Each small glass door of an incubator is shut by a quarter-turn knob, whose tongue needs a catch on the door frame. The catch must hold the pane against its gasket without giving.

The frame is a stainless tray with 1.5 mm walls and 1.5 mm inner bend radius. Widths are from the inner face of its side wall, depths from the front of its sheet.

- The wall ends at 15.5 mm depth.
- The closed tongue's front face is at 14.2 mm depth. Its tip is at 10.5 mm width, and it is up to 45 mm wide. A ramp 1.5 mm deep round its front edge leads it in, so the flat face starts at 13.8 mm width.
- With the knob turned open, its nearest side is at 22 mm width. The glass begins at 22.5 mm, and swings forward.
- A latch tab slides past at 17.5 mm depth.

Turning takes an estimated 250 N mm. At 28 mm radius and a friction of 0.2, the tongue pulls with up to 250/(28 x 0.2) = 45 N. Expect humid air, ethanol and nights at 130 °C. We use 3,200 a year.

The tongue needs a firm edge to slide behind, and the wall beside it is the nearest support. A plain angle does this: 1.5 mm 304, laser cut, bent once, tumbled, and welded inside the wall.

- **Flange:** it reaches 18.5 mm from the wall. That covers 8 mm of the closed tongue, 4.7 mm of it flat face, yet stays 3.5 mm clear of the open knob and 4 mm clear of the glass.
- **Depth:** its rear face lies at 14.2 mm, on the tongue. Its front is at 15.7 mm, 1.8 mm behind the latch tab.
- **Length:** 45 mm, the full width of the tongue.
- **Leg:** it stops 2.2 mm in front of the frame's sheet, so it clears the 1.5 mm bend radius and lies flat on the wall.
- **Stiffness:** 45 N at 15 mm from the leg is 675 N mm. On 45 x 1.5 mm this gives 40 MPa and about 0.02 mm of bending, so the gasket stays squeezed.

The flange's free corners have 5 mm radius, because hands pass there.

The part in build123d (millimetres):

```python
"""Keeper. x is the width from the wall; y = 0 is the flange's rear face, at 14.2 mm depth, and y runs back towards the frame's sheet."""

from itertools import pairwise
from build123d import *

T = 1.5
KNOB_W = 45
Z = Vector(0, 0, 1)


def fold(plane, line, t, span, r=None):
    """Sheet bent square along a line, with its thickness to the left, over a span of the plane's normal."""
    r, points = r or t, [Vector(point) for point in line]
    left = [Z.cross(b - a).normalized() for a, b in pairwise(points)]
    other = [point + t * way for point, way in zip(points, [left[0], *(a + b for a, b in pairwise(left)), left[-1]])]
    with BuildSketch(plane.offset(span[0])) as section:
        Polygon(*points, *other[::-1], align=None)
        for (a, b), *corners in zip(pairwise(left), points[1:], other[1:]):
            for corner, radius in zip(corners, (r + t, r) if a.cross(b).Z > 0 else (r, r + t)):
                fillet(section.vertices().sort_by_distance(corner)[0], radius)
    extrude(section.sketch, span[1] - span[0], dir=plane.z_dir)


with BuildPart() as p:
    fold(Plane.XY, [(0, 12), (0, -T), (18.5, -T)], T, (-KNOB_W / 2, KNOB_W / 2))
    fillet(p.edges().filter_by(Axis.Y).group_by(Axis.X)[-1], 5)

result = p.part
```
